The upper steel handle of a pair of snips needs a hard grip body under a soft skin. Datum: the handle's pivot, x toward the butt, y outward from the tool.

Handle to fit:
- a channel 16 mm wide, its back at y = 18.5 with corners of 4 mm outer radius, ending at x = 155;
- its open edges at y = 5.7 (x = 65), 11.5 (x = 103) and 12.6 (x = 155);
- a 0.7 mm barb, 6 mm long, on each edge from x = 110.

Needs:
- push on from behind, without rattle, and stay on;
- carry 350 N from the hand at x = 120;
- stop a gloved hand from sliding toward the jaws;
- stop the snips' latch when it is swung back to park: a 1.5 mm plate, 8.7 to 10.2 mm to one side of the handle's middle, which meets the grip's front at about x = 67, y = 9;
- hold a soft skin, 1.5 mm thick on the body and 2 mm on any guard, so that it can't peel;
- stay above y = 6 between x = 100 and 140, where the fingertips close.

Volume is 200,000 a year, for outdoor work.

I mould the core in polypropylene, which is tough enough to snap over barbs, and the skin follows as a second shot.

The pocket is 0.1 mm tight on the channel's back and edges. Its sides have 0.6 degrees of draft so that the slide can leave, and a rib on each side pinches the cheeks to stop rattle. Both barbs snap into one window, 4 mm high, which opens to one side.

The finished grip is 23 mm wide at its middle, with a round back, and its belly stays at y = 7 or more where the fingertips close. At the front a horn rises to about y = 40 under its skin as the hand's stop.

Cross flutes, 2.5 mm wide at 5 mm pitch, hollow the thick back and key the skin. They leave a 3 mm web in the middle. A pocket from the top hollows the horn and keys the skin there. The front ends in a slanted collar, against which the latch parks, and a 4 mm slot passes through the butt.

The part in FreeCAD (millimetres):

```python
"""Upper grip core."""

import math
import FreeCAD as App
import Part
from FreeCAD import Vector

SHUT = -14
SPLAY, SHEET, BEND_R, WIDTH = 6, 1.5, 2.5, 16
BACK_Y = 18.5
SHUT_STOP = (38, 44)
TAIL = [(65, 5.7, 40), (103, 11.5, 20), (110, 11.7, 0.2)]
UPPER_END = 155
END_Y = 12.6
BARB, BARB_L, BARB_PLAY, WINDOW_H = 0.7, 6, 0.3, 4  # on each cheek's edge, to keep the grip on
UPPER_GRIP = [((74, 4.2), (59, 22.5), 11.5, 10.5), ((84, 5.5), (77, 25.5), 11.5, 11), ((98, 7), (97, 27.5), 11.5, 11),
              ((118, 7.7), (118, 28), 11.5, 11), ((138, 8.2), (139, 26), 11.5, 11), ((156, 8.5), (158, 26), 11, 10.5),
              ((177.5, 10.5), (180, 25.5), 10.5, 10)]
CROWN, CROWN_R, BELLY_R, BUTT_R = 0.3, 50, 3.3, 3
COLLAR, COLLAR_R, COLLAR_PROUD = 2.7, 0.9, 0.4
GROOVE_W, GROOVE_DEPTH = 0.7, 0.4  # behind each collar
GRIP_DRAFT, END_R = 1, 200
UPPER_HORN = [(18, 65.5, 82, 7.5), (31, 66.5, 78.5, 6.5), (42.5, 67, 75, 5)]
HORN_R, HORN_BLEND = 2.2, 5
SLOT, SLOT_W = [(160.5, 13), (169.5, 14.5)], 4
UPPER_PAD = [(62, 47, 0), (73, 39.5, 6), (74, 23, 25), (84, 9.5, 3), (92, 9.5, 1.5), (96, 15, 2), (119, 18.5, 100), (147, 17, 2),
             (154.5, 12.5, 1.5), (158, 16.5, 2), (170.5, 19.5, 2.5), (174.5, 14.5, 1), (177, 21, 8), (171.5, 48, 0)]
UPPER_STRIP = [(89, 0, 0), (98.5, 10, 1.5), (120, 13.5, 100), (146, 12, 2), (160, 0, 0)]
SKIN, HORN_SKIN = 1.5, 2
FLUTE_W, FLUTE_PITCH, FLUTE_Y = 2.5, 5, 20.6
UPPER_FLUTES = (84.5, 19, 3)
HORN_KEY = [((69.3, 20.8), (79, 20.8), 3), ((68.8, 54), (80, 54), 4)]  # hollows the upper horn: point, point, width
FEED, FEED_L, FEED_W = (126, 15.5), 16, 7  # joins strip and pad on the far side
UPPER_FAR = -1
GRIP_TIGHT, POCKET_DRAFT, RIB_Y, RIB_W = 0.1, 0.6, 13.7, 1.2


def turned(x, y, angle):
    """A point turned about the origin."""
    a = math.radians(angle)
    return x * math.cos(a) - y * math.sin(a), x * math.sin(a) + y * math.cos(a)


STOP_LAND = [(*turned(x, 0, -SPLAY - SHUT / 2), 10) for x in SHUT_STOP]


def between(a, b):
    """The upright plane whose x runs from point a toward point b."""
    way, up = Vector(*b) - Vector(*a), Vector(0, 0, 1)
    return App.Placement(Vector(*a), App.Rotation(way, up, way.cross(up), "XYZ"))


def level(z):
    """The flat plane at a height."""
    return App.Placement(Vector(0, 0, z), App.Rotation())


def outline(plane, corners, grow=0):
    """A closed wire with rounded corners (x, y, radius), grown outward by an even margin."""
    points = [Vector(x, y, 0) for x, y, _ in corners]
    ways = [(b - a).normalize() for a, b in zip(points, points[1:] + points[:1])]
    before = ways[-1:] + ways[:-1]
    turns = [math.atan2(a.cross(b).z, a.dot(b)) for a, b in zip(before, ways)]
    side = math.copysign(1, sum(turns)) * grow
    path = []
    for p, corner, a, b, turn in zip(points, corners, before, ways, turns):
        r, bend, stretch = corner[2], math.copysign(1, turn), 1 / math.cos(turn / 2)
        right = (a + b).normalize().cross(Vector(0, 0, 1))
        p = p + right * (side * stretch)
        if r:
            r += side * bend
            reach = r * math.tan(abs(turn) / 2)
            path.append([p - a * reach, p - right * (bend * r * (stretch - 1)), p + b * reach])
        else:
            path.append([p])
    path = [[plane.multVec(p) for p in corner] for corner in path]
    last = path[-1][-1]
    edges = []
    for corner in path:
        edges.append(Part.LineSegment(last, corner[0]).toShape())
        if len(corner) == 3:
            edges.append(Part.Arc(*corner).toShape())
        last = corner[-1]
    return Part.Wire(edges)


def loft(outlines, ruled=False):
    return Part.makeLoft(outlines, True, ruled, False, 8)


def both_sides(half):
    """A shape joined with its mirror image across z = 0."""
    return half.fuse(half.mirror(Vector(0, 0, 0), Vector(0, 0, 1)))


def drafted(corners, start, length, angle):
    """An outline drawn out along z from a start height, widening with draft."""
    grow = abs(length) * math.tan(math.radians(angle))
    return loft([outline(level(start), corners), outline(level(start + length), corners, grow)])


def slot(centre, way, length, width):
    """A slot on both sides of z = 0, widening outward with draft."""
    grow = 2 * WIDTH * math.tan(math.radians(GRIP_DRAFT))
    plane = App.Placement(Vector(*centre), App.Rotation(Vector(1, 0, 0), Vector(*way)))
    x = (length - width) / 2
    ends = []
    for z, r in ((0, width / 2), (WIDTH, (width + grow) / 2)):
        a, b, tip, c, d, tail = [
            plane.multVec(Vector(u, v, z))
            for u, v in ((-x, r), (x, r), (x + r, 0), (x, -r), (-x, -r), (-x - r, 0))
        ]
        ends.append(Part.Wire([
            Part.LineSegment(a, b).toShape(),
            Part.Arc(b, tip, c).toShape(),
            Part.LineSegment(c, d).toShape(),
            Part.Arc(d, tail, a).toShape(),
        ]))
    return both_sides(loft(ends))


def section(belly, back, half, r, grow=0):
    """A grip's cross-section: a slightly crowned belly, flat sides and a round back."""
    w, h, low = half + grow, math.dist(belly, back) + grow, CROWN - grow
    side = [(low, w, BELLY_R + grow), (h, w, r + grow)]
    return outline(between(belly, back),
                   [(-grow, 0, CROWN_R), *((x, -y, r) for x, y, r in side), *side[::-1]])


def end_crown(row, offset):
    """A large drum that gives an end face its draft."""
    axis = App.Placement(Vector(0, 0, offset),
                         App.Rotation(Vector(0, 1, 0), Vector(0, 0, 1), Vector(1, 0, 0), "XYZ"))
    drum = Part.makeCylinder(END_R, 2 * END_R, Vector(0, 0, -END_R))
    drum.Placement = between(*row[:2]).multiply(axis)
    return drum


def forward(wire, length):
    """A cross-section drawn out toward -x."""
    return Part.Face(wire).extrude(Vector(-length, 0, 0))


def horn(rows, skin=0):
    rings = []
    for y, front, rear, half in rows:
        centre = Vector((front + rear) / 2, y - skin, 0)
        along, across = (rear - front) / 2 - skin, half - skin
        if along > across:
            major, minor = Vector(along, 0, 0), Vector(0, 0, across)
        else:
            major, minor = Vector(0, 0, -across), Vector(along, 0, 0)
        rings.append(Part.Wire([Part.Ellipse(centre + major, centre + minor, centre).toShape()]))
    return loft(rings)


def barb_window(far):
    """Both barbs snap into it; it opens to the far side"""
    x, y, _ = TAIL[-1]
    x, y = x - BARB_PLAY, y - BARB - BARB_PLAY
    corners = [(x, y, 0), (x + BARB_L, y, 0), (x + BARB_L, y + WINDOW_H, 0), (x, y + WINDOW_H, 0)]
    return drafted(corners, -far * (WIDTH / 2 + BARB), far * (WIDTH + BARB_L), POCKET_DRAFT)


def grip(rows, horn_rows, far):
    """A grip's outer form: body, guard horn, and a collar with a groove behind it."""
    body = loft([section(*row) for row in rows]).common(end_crown(rows[-1], -END_R - 0.1))
    butt = [e for f in body.Faces if isinstance(f.Surface, Part.Cylinder) for e in f.Edges]
    body = body.makeFillet(BUTT_R, butt)

    guard = horn(horn_rows)
    tip = max(guard.Faces, key=lambda f: f.CenterOfMass.y)
    guard = guard.makeFillet(HORN_R, tip.Edges)
    y, front, rear, half = horn_rows[0]
    root = App.BoundBox(front - 1, y, -half - 1, rear + 1, horn_rows[1][0], half + 1)
    body = body.fuse(guard)
    body = body.makeFillet(HORN_BLEND, [e for e in body.Edges if root.isInside(e.BoundBox)])

    groove = forward(section(*rows[0], grow=-GROOVE_DEPTH), COLLAR)
    collar = (
        forward(section(*rows[0], grow=COLLAR_PROUD), 2 * COLLAR)
        .translated(Vector(-GROOVE_W, 0, 0))
        .common(end_crown(rows[0], END_R - COLLAR))
    )
    rims = [e for e in collar.Edges if abs(e.tangentAt(e.FirstParameter).x) < 0.9]
    collar = collar.makeFillet(COLLAR_R, rims)
    return body.fuse(groove).fuse(collar).cut(barb_window(far))


def upper_grip():
    (x0, y0), (x1, y1) = SLOT
    hole = slot(((x0 + x1) / 2, (y0 + y1) / 2, 0), (x1 - x0, y1 - y0, 0), math.dist(*SLOT) + SLOT_W, SLOT_W)
    return grip(UPPER_GRIP, UPPER_HORN, UPPER_FAR).cut(hole)


def horn_key():
    ends = []
    for a, b, width in HORN_KEY:
        length, w = math.dist(a, b), width / 2
        ends.append(outline(between(a, b),
                            [(0, -w, 1.2), (length, -w, 1.2), (length, w, 1.2), (0, w, 1.2)]))
    return loft(ends)


def bed(rows, horn_rows, flutes, end):
    """A core's form under its skin. Behind the handle's end the flutes run deeper."""
    first, count, web = flutes
    places = [first + n * FLUTE_PITCH for n in range(count)]
    cuts = [
        slot((x, (END_Y if x > end else FLUTE_Y) + WIDTH, web / 2), (0, 1, 0), 2 * WIDTH, FLUTE_W)
        for x in places
    ]
    return (
        loft([section(*row, grow=-SKIN) for row in rows])
        .fuse(horn(horn_rows, HORN_SKIN))
        .cut(Part.makeCompound(cuts))
    )


def upper_zone():
    """Where the second shot may run: pad, strip and feed outside the core's bed."""
    pad, strip = (both_sides(drafted(area, 0, WIDTH, GRIP_DRAFT)) for area in (UPPER_PAD, UPPER_STRIP))
    x, y = FEED
    feed = Part.makeBox(FEED_L, FEED_W, WIDTH, Vector(x - FEED_L / 2, y - FEED_W / 2, -WIDTH))
    return pad.fuse(strip).fuse(feed).cut(bed(UPPER_GRIP, UPPER_HORN, UPPER_FLUTES, UPPER_END))


def pocket(end):
    """A channel's pocket: it wedges on the back and the edges, and a rib on each drafted side pinches the cheek."""
    top, half, r = BACK_Y - GRIP_TIGHT, WIDTH / 2 - GRIP_TIGHT, BEND_R + SHEET - GRIP_TIGHT
    sections = []
    for x, y, *_ in (STOP_LAND[-1], *TAIL, (end, END_Y)):
        low, w = y + GRIP_TIGHT, half + (end - x) * math.tan(math.radians(POCKET_DRAFT))
        sections.append(outline(between((x, 0), (x, 1)),
                                [(low, -w, 0), (top, -w, r), (top, w, r), (low, w, 0)]))
    hollow = loft(sections, ruled=True).removeSplitter()
    for z in (half, -half - 2 * RIB_W):
        rib = Part.makeBox(2 * end, RIB_W, 2 * RIB_W, Vector(-end, -RIB_W / 2, z))
        rib.Placement = App.Placement(Vector(end, RIB_Y, 0), App.Rotation(Vector(0, 0, 1), POCKET_DRAFT))
        hollow = hollow.cut(rib)
    return hollow


result = upper_grip().cut(upper_zone()).cut(horn_key()).cut(pocket(UPPER_END))
Part.show(result)
```
